A laser scanner stands in a window in a robot's nose, and this piece closes the body behind it against rain. The window is 70 x 89 mm in a wall of 2 mm 5052 sheet; its centre on the wall's rear face is the datum. The scanner is 60 mm wide, reaches from 44 mm below the centre to 43 mm above, and its back lies 14 mm behind the datum face. Two sockets, 12 mm in diameter and 6 mm long, stick out of its back 27 mm below the centre and 12 mm to either side. They must pass through to the dry side, sealed by grommets made for 16 mm holes in 2 mm sheet. Nothing loads it. Two M4 cap screws hold the scanner's shelf; their 7 mm heads lie on the wall's rear face, 51 mm below the centre and 30 mm to either side. We build 30 a year.

A tray folded from sheet would have four open corners to weld and grind, close to a sealed sensor. At 30 a year I mill it from plate instead, so the corners are closed from the start and only the seam to the wall is welded. 5052-H32 matches the wall. The tray reaches 46.5 mm below the centre, and the shelf's screw heads begin at 47.5 mm. That 1 mm is too little for a fillet behind the wall, so the seam is welded from the front, inside the window, and ground flush: the scanner clears the window's lower edge by only 0.5 mm.

The inside is 70 x 89 mm, flush with the window, with 3.2 mm corners that a 6 mm cutter can run round. It is 16.5 mm deep, which leaves 2.5 mm behind the scanner. Walls and floor are 2 mm, the thickness that the wall has and the grommets need.

The floor's outer face is then 18.5 mm back, and the sockets end 20 mm back. They come 1.5 mm through, where their plugs can be reached. Two 16 mm holes take the grommets.

The model, in build123d:

```python
"""Scanner niche. A tray in one piece, welded all round, that closes the nose behind the scanner, whose sockets pass through it. z = 0 lies on the wall, and y is down"""

from build123d import *

SKIN = 2
NOSE_Y = -420
SCANNER_W = 60
SCANNER_H = 87
SCANNER_Y = -436
SCANNER_SOCKET = (12, 17)
WINDOW_W = 70
NICHE_Y, GROMMET_D = SCANNER_Y + SCANNER_W / 2 + 2.5, 16
SHELF_Z = 160
SHELF_T = 12
WINDOW_Z, WINDOW_H = SHELF_Z + SHELF_T - 0.5, SCANNER_H + 2
X, Y, Z = Vector(1, 0, 0), Vector(0, 1, 0), Vector(0, 0, 1)
HANGING = (Align.CENTER, Align.CENTER, Align.MAX)


def at(x=0.0, y=0.0, z=0.0, up=Z, right=None):
    """A place whose own z points along up."""
    return Location(Plane((x, y, z), x_dir=right or (Y if abs(Vector(up).X) > 0.9 else X - up * X.dot(up)), z_dir=up))


def both_sides(*half):
    """An outline from its left half."""
    return [*half, *((-point[0], *point[1:]) for point in map(tuple, reversed(half)))]


def drill(d, depth, spots):
    with Locations(*spots):
        Cylinder(d / 2, depth, align=HANGING, mode=Mode.SUBTRACT)


depth = NICHE_Y - NOSE_Y
with BuildPart() as part:
    for wall, mode in ((SKIN, Mode.ADD), (0, Mode.SUBTRACT)):
        with BuildSketch():
            RectangleRounded(WINDOW_W + 2 * wall, WINDOW_H + 2 * wall, 3.2 + wall)
        extrude(amount=depth + wall, mode=mode)
    drill(GROMMET_D, SKIN, [at(x, WINDOW_Z + WINDOW_H / 2 - SHELF_Z - SHELF_T - z, depth + SKIN) for x, z in both_sides(SCANNER_SOCKET)])

result = part.part
```
